- Joins a moulded ABS handwheel to the steel shaft that drives a height gauge's slider.
- Datum: the outer face of the shaft's bearing, 12 mm across.
- Shaft: 5.97 mm in diameter, standing 14 mm out from the datum. Its last 7 mm has a flat, 2.5 mm from the axis.
- Wheel: a 12 mm bore, 7 mm long, beginning 0.1 mm from the datum. Beyond the bore, away from the bearing, the space is free.
- Torque: 0.1 N m in either direction. The user also pulls lightly on the wheel, and this pull must not draw it off the shaft.
- The wheel must come off for service and go back without wear to the plastic.
- 3,000 a year.

A set screw bearing on a shaft needs metal threads, and ABS would creep round a small steel shaft. A brass hub solves both. C360 turns and taps easily, and the shape is two plain steps.

The front step is 7 mm long and 12.08 mm over its knurl, pressed into the wheel's 12 mm bore. It stays there for good, so service never disturbs the plastic. Its end face runs 0.1 mm from the bearing and limits the shaft's end play.

The rear step, 14 mm across and 7 mm long, stands clear behind the wheel. An M3 set screw enters it 10.5 mm from the front end, over the middle of the shaft's flat, where a key can reach it. The wall there is (14 - 6) / 2 = 4 mm, enough for a 4 mm long screw to sit below the surface when it bears on the flat. The flat carries the torque, and the screw's grip resists the pull.

The part in OpenSCAD (millimetres):

```openscad
// Wheel hub. Its front end lies on z = 0, 0.1 mm out from the bearing's outer face, and z runs away from the bearing.

$fn = 96;

KNURL = 0.08;
EDGE = 0.2;
SHAFT_D = 6;
HUB_D = 12;
HUB_SCREW_Z = 10.5;
HUB = [[HUB_D + KNURL, 7], [14, 7]];  // diameter and length of each step
eps = 0.01;

// A stepped round piece, its outer edges chamfered.
module stepped() {
    r1 = HUB[0][0] / 2;
    r2 = HUB[1][0] / 2;
    z1 = HUB[0][1];
    z2 = z1 + HUB[1][1];

    rotate_extrude()
        polygon([
            [0, 0],
            [r1 - EDGE, 0], [r1, EDGE],
            [r1, z1],
            [r2 - EDGE, z1], [r2, z1 + EDGE],
            [r2, z2 - EDGE], [r2 - EDGE, z2],
            [0, z2]
        ]);
}

module sleeve(bore) {
    difference() {
        stepped();
        translate([0, 0, -eps])
            cylinder(d = bore, h = HUB[0][1] + HUB[1][1] + 2 * eps);
    }
}

difference() {
    sleeve(SHAFT_D);
    translate([0, 0, HUB_SCREW_Z])
        rotate([0, -90, 0])
            cylinder(r = 1.5, h = HUB_D);
}
```
